Three battery modules sit side by side in the drone's frame under two metal straps. The modules' tops differ slightly in height, and bare metal would rattle on them and wear their plastic cases. I need something between strap and modules.

Each strap is of 1.9 mm aluminium sheet, 26 mm wide, and its flat underside is 306 mm long. The modules are 95 mm wide at a 100 mm pitch, centred under it, and weigh 3.9 kg each. The gap from strap to case is 2 mm. Cooling-air slots in the cases come within 32 mm of the strap's centre line and must stay open.

Rotor vibration is constant, and the cases get warm when charging. The part should stay with the strap when that is lifted off. Two per aircraft, 4,000 a year.

A soft foam strip takes up the height differences that a hard liner would leave as gaps. I make it 3 mm thick for the 2 mm gap, to be squeezed by a third and keep pressing when one module sits a little low. It is polyether polyurethane foam of about 5 kPa at that squeeze, which takes little lasting set in the warmth; polyethylene foam would go flat.

With a flat strap, the middle module isn't held. Squeezed by a third, the foam over it pushes up with 95 mm x 24 mm x 0.005 N/mm2 = 11 N, which bows the strap by about 1.5 mm even if its ends are held rigid. That is more than the 1 mm of squeeze, so the foam barely presses there, and a low module comes loose. The foam over all three modules pushes with 280 mm x 24 mm x 0.005 N/mm2 = 34 N, and the strap's 74 mm legs bend too, so the full squeeze would bow a flat strap by about 4 mm. So I ask the strap's designer for a bow: before it is fitted, the strap's middle hangs 4 mm lower than its ends, while its legs stay upright and its feet keep their place. Screwing it down then flattens it against the foam, and the pad is drawn under the flattened strap.

The strip is 290 mm long. The three modules span 295 mm, so one piece bears on all of them, and it still ends 8 mm short of the strap's bends at each end. At 24 mm wide it stays 1 mm inside the strap's edges and 20 mm clear of the air slots. Corners of 2 mm radius are less likely to peel.

It is glued to the strap, so both lift off together. A steel-rule die cuts it from sheet.

The part in build123d (millimetres):

```python
"""Strap pad, drawn unsqueezed in its place on the aircraft: the strap's centre line is at x = 0, its middle at y = 45 and its underside at z = 20."""

from build123d import *

X, Y, Z = Vector(1, 0, 0), Vector(0, 1, 0), Vector(0, 0, 1)


def rect(width, height, radius=0, *at):
    with BuildSketch() as sketch:
        with Locations(*(at or [(0, 0)])):
            RectangleRounded(width, height, radius) if radius else Rectangle(width, height)
    return sketch.sketch


def pad(sketch, axis, start, end, draft=0, mode=Mode.ADD):
    """Extrudes a sketch along an axis, narrowing by the draft. Across X it lies in (y, z), across Y in (x, z)."""
    plane = {X: Plane.YZ.offset(start), Y: Plane.XZ.offset(-start), Z: Plane.XY.offset(start)}[axis]
    way = axis * (1 if end > start else -1)
    faces = [face if face.normal_at().dot(way) > 0 else -face for face in (plane * sketch).faces()]
    return extrude(faces, abs(end - start), dir=way, taper=draft, mode=mode)


MODULE, MODULE_YS, MODULE_Z = (230, 95, 80), (-55, 45, 145), -62
STRAP_W = 26
FOAM = 3
STRAP_TOP = MODULE_Z + MODULE[2] + FOAM - 1  # squeezes the foam by a third, once the bowed strap is screwed down flat

with BuildPart() as foam:
    pad(rect(STRAP_W - 2, 290, 2, (0, MODULE_YS[1])), Z, STRAP_TOP - FOAM, STRAP_TOP)

result = foam.part
```
